A 67 kg bench instrument has a flat base pan of 2 mm steel, and its side walls are screwed to the pan's two upturned edges. The feet sit well inboard of the walls. We need the member under the pan that carries the walls' load in to the feet, one at the front pair of feet and one at the rear.

Datum: middle of the pan's underside, x across the machine.
- Walls load the pan at x = ±315. The pan's edge bends begin at x = ±311.
- Feet have M10 studs at x = ±200 that pass up through this part and the pan.
- The bench is 68 mm below the pan.
- Worst load: the machine rocks on two diagonal feet, 330 N on each.
- Indoor lab, wiped with alcohol.
- Hands lift the machine here, with their fingers on this part's edges.
- 600 a year.

The wall's load sits 115 mm outboard of the foot, so 330 N gives 38 N·m at the foot hole. The pan can't take that: even if a 200 mm wide strip of it worked, 2 mm sheet would see about 285 MPa.

A channel opening downward solves it with one cut blank and two bends. It is 36 mm wide, 25 mm deep and made of 2 mm S235. At the section weakened by the 10.5 mm stud hole its modulus is about 560 mm³, which gives 68 MPa against a yield of 235 MPa.

The flat web lies against the pan, so the foot's nuts clamp both sheets together. The bends have a 2 mm inside radius, one thickness. At 620 mm long, the beam ends 1 mm short of the pan's own bends and lies flat.

Hands lift 67 kg by the beam's cut edges, and sharp ones could cut their fingers. The edges round its ends and along its flanges are therefore broken by 0.3 mm. Those of the stud holes stay square, as the pan and the foot's nuts cover them. The beam is zinc plated after that, so that the coat covers the broken edges too, as bare S235 would rust where it is wiped.

The model, in build123d:

```python
"""Foot beam. Carries the walls' load in to the feet. Zinc plated after its edges are broken.

z = 0 is the bench, so the pan's underside is at z = 68; y = 0 is the beam's own middle.
"""

from build123d import *

Z = Vector(0, 0, 1)
UP = (Align.CENTER, Align.CENTER, Align.MIN)
CUT, SIDES = Mode.SUBTRACT, (-1, 1)
SHEET = 2
EDGE_BREAK = 0.3  # on the cut edges, where hands lift the machine
WALL_X = 315
FLOOR = 70
FOOT_BEAMS = [Pos(0, y) for y in (-170, 316)]
FEET = [beam * Pos(s * 200, 0) for s in SIDES for beam in FOOT_BEAMS]


def disc(d, low, high, at=((0, 0),), mode=Mode.ADD):
    with Locations([(*p[:2], low) for p in at]):
        Cylinder(d / 2, high - low, align=UP, mode=mode)


def folded(plane, outside, low, high, t=SHEET):
    """Sheet bent square at an inside radius of t; outside runs anticlockwise round its outer faces."""
    ends = [Vector(p) for p in outside]
    normals = [Z.cross(b - a).normalized() * t for a, b in zip(ends, ends[1:])]
    inside = [p + a + b for p, a, b in zip(ends, [Vector(), *normals], [*normals, Vector()])]
    with BuildSketch(plane.offset(low)) as section:
        Polygon(*ends, *inside[::-1], align=None)
        for corners, r in ((inside, t), (ends, 2 * t)):
            fillet([v for v in section.vertices() if any((Vector(v) - c).length < 0.01 for c in corners[1:-1])], r)
    extrude(section.sketch, high - low, dir=plane.z_dir)


def plan(places):
    return [tuple(p.position)[:2] for p in places]


top = FLOOR - SHEET
with BuildPart() as part:
    folded(Plane.YZ, [(18, top - 25), (18, top), (-18, top), (-18, top - 25)], 5 - WALL_X, WALL_X - 5)
    disc(10.5, top - SHEET, top, [(x, 0) for x, _ in plan(FEET[::2])], CUT)
    # round both ends and along the flanges' lower edges
    chamfer(part.edges().filter_by(lambda e: abs(e.center().X) > WALL_X - 6 or e.center().Z < top - 24), EDGE_BREAK)

result = part.part
```
